One small piece has two jobs on a toy robot's arm: keep a piston rod's eye on its crank post, and anchor the return spring.

Measure outward from the end face of the post.
- The post is 5 mm across, with a 2.8 mm hole 11.9 mm deep in its end.
- The rod's eye turns on it. Its bore is 5.25 mm, its outside 7.6 mm, and its outer face lies 0.2 mm below the post's end.
- The spring is 6 mm outside, of 0.6 mm wire, with a full loop at its end. Its axis must lie 4.3 mm out. It pulls sideways with 3.4 N at rest and 7.6 N at full punch, and its direction swings as the arm moves.

A child fits the piece by hand. The toy gets wet. We use 80,000 a year.

The spring pulls sideways at 4.3 mm from the face, so bending at the hole's mouth decides the design. There the peg is 2.8 mm thick: 7.6 × 4.3 / (π × 2.8³/32) = 15 MPa at full punch, and 7 MPa at rest. ABS yields at about 40 MPa, so plastic will do and metal is not needed.

The peg goes 6.5 mm into the hole, with crush ribs for grip. A 6.6 mm collar covers the eye's 5.25 mm bore and keeps the rod on.

Beyond it stands a 3.6 mm round post on which the loop can swing. A 4.2 mm head starts 7.5 mm out, 0.2 mm past the spring's outside. The loop is 4.8 mm inside, so it slips over the head, and the pull then holds it against the post.

A groove round the post keeps the spring's axis at 4.3 mm. On a plain post the loop's 0.6 mm wire could slide out to 7.2 mm, which is 2.9 mm too far. The peg would then bear 7.6 × 7.2 / (π × 2.8³/32) = 25 MPa: ABS would still stand that, but the spring would be out of place. The groove is 0.8 mm wide and 0.3 mm deep, with sloping sides, and the loop is pushed along the post until it drops in. The floor is 3 mm across; a thinner one would slacken the spring.

The head and the groove are undercuts along the axis. The injection mould therefore parts through the axis.

CAD program (CadQuery, mm):

```python
"""Crank plug. Presses into the crank post, keeps the rod on it and carries the spring's loop; it stands toward -y."""

import math
import cadquery as cq

PIN_DRAFT = 0.6
GAP = 0.2
LEAD_IN = 0.3
PRESS = 0.02
CRUSH = 0.2
PLUG_PEG = 2.8
PEG_LENGTH = 6.5
CRANK_END = 49.2
SPRING_OUT = 53.5
SPRING_D = 6
SPRING_WIRE = 0.6
SPRING_POST = 3


def tan(degrees):
    return math.tan(math.radians(degrees))


def ribs(depth, sunk):
    """The section of the peg's two sharp ribs at a depth along +y."""
    crest = (PLUG_PEG + CRUSH) / 2 - depth * tan(PIN_DRAFT) - sunk
    flank = crest - 0.35
    points = [(flank, -0.35), (crest, 0), (flank, 0.35), (-flank, 0.35), (-crest, 0), (-flank, -0.35)]
    return cq.Wire.makePolygon([cq.Vector(x, depth, z) for x, z in points], close=True)


out = SPRING_OUT - CRANK_END
clear = SPRING_D / 2 + GAP
land = (SPRING_POST + SPRING_WIRE) / 2
root = (PLUG_PEG + PRESS) / 2
end = root - tan(PIN_DRAFT) * (PEG_LENGTH - LEAD_IN)

# half the profile: (radius, y)
profile = [
    # A post toward -y for the spring's loop, with a head that keeps it on
    (0, -out - clear - 1.2),
    (2.1, -out - clear - 1.2),
    (2.1, -out - clear),
    (land, -out - clear),
    # a groove that holds the wire at out, half the wire deep
    (land, -out - 0.4),
    (SPRING_POST / 2, -out - 0.2),
    (SPRING_POST / 2, -out + 0.2),
    (land, -out + 0.4),
    # the flange
    (land, -1),
    (3, -1),
    (3.3, -0.7),
    (3.3, 0),
    # A drafted pin with a lead-in
    (root, 0),
    (end, PEG_LENGTH - LEAD_IN),
    (end - LEAD_IN, PEG_LENGTH),
    (0, PEG_LENGTH),
]
body = cq.Workplane("ZY").polyline(profile).close().revolve(360, (0, 0), (0, 1))

# two sharp ribs crush and take up the moulds' scatter
crush_ribs = cq.Solid.makeLoft([ribs(-0.3, 0), ribs(PEG_LENGTH - 1, 0), ribs(PEG_LENGTH - 0.4, 0.2)], True)

result = body.union(cq.Workplane(obj=crush_ribs))
```
